Under the fuel tank of a small uncrewed aeroplane, the pod's belly has an opening with a removable cover; this part supports the cover's edge and gives its screws their threads. Measured aft from the nose (y) and up from the ground (z), the opening runs from y 636 to 792 mm and up to z 210 on both flanks. Pod skin and cover are both 1.2 mm thick and must lie flush. The belly's section is a superellipse of exponent 2.6, with its keel at z 187, its widest line at z 359 to 368 and a half-width of 121 to 114 mm. Four M3 screws enter square to the skin at y 649 and 779, z 203, on both sides. Seam tapes end at y 625 and start again at y 803. Air pulls on the cover with about 15 N, petrol may drip here, and the cover comes off often. Twelve are needed a year.

The rim has to follow a doubly curved skin, stand petrol and survive many openings. Twelve a year do not pay for a mould, so it is sintered in PA12.

It is a closed ring that also bridges the pod's centre seam. Seen from the side, it reaches 9 mm outside the opening, for bonding, and 5 mm inside it, as a ledge for the cover. The ring is about 2 mm thick and starts 1.35 mm under the outer surface: the skin plus a 0.15 mm glue line. The cover therefore sits flush to within 0.15 mm.

The screws lie further in than the ledge, so 16 mm round lugs reach out to them. Under each, a 9 mm boss goes 9 mm deep and has a 4 mm hole for a heat-set M3 insert, because threads cut in nylon would wear. The ring ends at y 627 and 801, clear of both tapes.

The model, in FreeCAD:

```python
"""Belly rim."""

import math
import FreeCAD as App
import Part
from FreeCAD import Vector

BOND = 0.15  # epoxy line
POD_ROWS = (  # y, half width, keel, crown, widest line, fullness above and below it, depth of the waist
    (0, 4, 309, 317, 313, 2, 2, 0),
    (10, 21, 295, 338, 315, 2, 2, 0),
    (50, 48, 271, 374, 320, 2.1, 2.1, 0),
    (150, 83, 240, 423, 330, 2.2, 2.3, 0),
    (300, 110, 210, 468, 341, 2.3, 2.5, 0),
    (450, 121, 195, 493, 350, 2.4, 2.6, 0),
    (600, 122, 188, 507, 357, 2.8, 2.6, 0),
    (750, 117, 186, 522, 364, 3.2, 2.6, 0),
    (850, 109, 186, 551, 375, 2.9, 2.6, 0.04),
    (950, 97, 188, 590, 394, 2.6, 2.6, 0.22),
    (1030, 87, 195, 604, 415, 2.6, 2.6, 0.48),
    (1100, 80, 204, 603, 433, 2.7, 2.7, 0.76),
)
POD_END = POD_ROWS[-1][0]
POD_WALL = 1.2
LINING = POD_WALL + BOND  # depth of whatever is bonded inside the skin
WAIST_Z, WAIST_SPREAD = 340, 90
POD_DRAFT = math.tan(math.radians(1.3))  # at keel and crown
BELLY_COVER_Y = (636, 792)
BELLY_COVER_Z = 210
BELLY_SCREWS = ((649, 203), (779, 203))
RIM_DEPTH, RIM_OUT, RIM_IN, RIM_BOSS, RIM_BOSS_DEPTH = 3.4, 9, 5, 9, 9
INSERT_D = 4
SIDES = (1, -1)  # left, right


def fair(rows):
    """A batten through the rows: the natural cubic spline of each column over the first."""
    at = [r[0] for r in rows]
    step = [b - a for a, b in zip(at, at[1:])]
    bend = [[0.0] * len(rows[0]) for _ in rows]
    for _ in range(40):
        for k in range(1, len(rows) - 1):
            g, h = step[k - 1], step[k]
            bend[k] = [(6 * ((c - b) / h - (b - a) / g) - g * p - h * q) / (2 * (g + h))
                       for a, b, c, p, q in zip(*rows[k - 1:k + 2], bend[k - 1], bend[k + 1])]

    def row(s):
        k = min(max(sum(a <= s for a in at) - 1, 0), len(rows) - 2)
        t = (s - at[k]) / step[k]
        return [(1 - t) * a + t * b + (((1 - t) ** 3 - 1 + t) * p + (t ** 3 - t) * q) * step[k] ** 2 / 6
                for a, b, p, q in zip(rows[k], rows[k + 1], bend[k], bend[k + 1])][1:]
    return row


def solve(rising, low, high):
    """Where a rising function passes zero."""
    for _ in range(30):
        middle = (low + high) / 2
        low, high = (low, middle) if rising(middle) > 0 else (middle, high)
    return middle


POD_BATTEN = fair([(math.sqrt(r[0] + 0.5), *r[1:]) for r in POD_ROWS])


def pod_row(y):
    return POD_BATTEN(math.sqrt(y + 0.5))


def pod_skin(y, turn):
    """A point of the left skin; turn runs from -90 at the keel to 90 at the crown."""
    half, keel, crown, widest, full_up, full_down, waist = pod_row(y)
    c, s = math.cos(math.radians(turn)), math.sin(math.radians(turn))
    n, rise = (full_up, crown - widest) if s > 0 else (full_down, widest - keel)
    reach = (abs(s) ** n + abs(c) ** n) ** (-1 / n)
    z = widest + (rise - POD_DRAFT * abs(half * reach * c)) * reach * s
    return Vector(half * reach * c * (1 - waist * math.exp(-((z - WAIST_Z) / WAIST_SPREAD) ** 2)), y, z)


def pod_normal(y, turn):
    along = pod_skin(y + 0.05, turn) - pod_skin(y - 0.05, turn)
    around = pod_skin(y, turn + 0.1) - pod_skin(y, turn - 0.1)
    return along.cross(around).normalize()


def pod_point(y, turn, depth):
    return pod_skin(y, turn) - pod_normal(y, turn) * depth


def on_pod(side, y, z):
    """A place on the skin, at a height: its z points out, its x up."""
    turn = solve(lambda t: pod_skin(y, t).z - z, -90, 90)
    point, out = pod_skin(y, turn), pod_normal(y, turn)
    point.x *= side
    out.x *= side
    return App.Placement(point, App.Rotation(Vector(0, 0, 1), Vector(), out, "ZXY"))


TURNS = [7.5 * k - 90 for k in range(25)]


def spline(points, start, end):
    """A cubic spline through points at parameters 0, 1, 2..., with its derivatives at both ends."""
    last = len(points) - 1
    slopes = [start] + [Vector() for _ in range(last - 1)] + [end]
    for _ in range(40):
        for k in range(1, last):
            slopes[k] = ((points[k + 1] - points[k - 1]) * 3 - slopes[k - 1] - slopes[k + 1]) * 0.25
    poles = [points[0], points[0] + start * (1 / 3)]
    for k in range(1, last):
        poles.append((points[k] + slopes[k] * (1 / 3)) * 2 - points[k + 1] + slopes[k + 1] * (1 / 3))
    poles += [points[last] - end * (1 / 3), points[last]]
    curve = Part.BSplineCurve()
    curve.buildFromPolesMultsKnots(poles, [4] + [1] * (last - 1) + [4], [float(k) for k in range(last + 1)], False, 3)
    return curve.toShape()


def ring(points):
    """A closed, symmetric section through the points of its left half, keel first."""
    rise = (points[-1] - points[0]).normalize() * POD_DRAFT
    start = (rise + Vector(1, 0, 0)) * (points[1] - points[0]).Length
    end = (rise - Vector(1, 0, 0)) * (points[-1] - points[-2]).Length
    half = spline(points, start, end)
    return Part.Wire([half, half.mirror(Vector(0, 0, 0), Vector(1, 0, 0))])


def pod(depth=0.0):
    """The pod's body at a depth under its skin. It runs past both ends of the shells."""
    first, last, count = 1 - depth / 5, POD_END + 4 + depth, 28
    rings = []
    for k in range(count + 1):
        y = first + (last - first) * (k / count) ** 1.6
        points = [pod_point(y, turn, depth) for turn in TURNS]
        if k in (0, count):
            middle = points[len(points) // 2].y
            points = [Vector(p.x, middle, p.z) for p in points]
        rings.append(ring(points))
    return Part.makeLoft(rings, True, False, False, 8)


def belly_side(grow=0.0):
    """The opening under the tank bay, right across the pod."""
    (front, back), top = BELLY_COVER_Y, BELLY_COVER_Z + grow
    low = 170 - grow
    block = Part.makeBox(300, back - front + 2 * grow, top - low, Vector(-150, front - grow, low))
    return block.makeFillet(7 + grow, [e for e in block.Edges if e.BoundBox.XLength > 1])


BELLY_SEATS = [on_pod(s, y, z) for y, z in BELLY_SCREWS for s in SIDES]


def posts(seats, radius, height):
    """A cylinder at each seat, from the foot of its boss outwards."""
    post = Part.makeCylinder(radius, height, Vector(0, 0, -RIM_BOSS_DEPTH))
    return [post.transformed(seat.toMatrix()) for seat in seats]


def rim_features(blank, seats):
    """Thins a blank to a land under the skin, with a boss and an insert's hole under each screw."""
    land = blank.common(pod(LINING)).cut(pod(RIM_DEPTH))
    land = land.multiFuse(posts(seats, RIM_BOSS / 2, RIM_BOSS_DEPTH - 2.4))
    for hole in posts(seats, INSERT_D / 2, RIM_BOSS_DEPTH):
        land = land.cut(hole)
    return land.removeSplitter()


def rim_round(opening, seats):
    blank = opening(RIM_OUT).cut(opening(-RIM_IN))
    blank = blank.multiFuse(posts(seats, RIM_BOSS - 1, 2 * RIM_BOSS_DEPTH))
    return rim_features(blank, seats)


result = rim_round(belly_side, BELLY_SEATS)
Part.show(result)
```
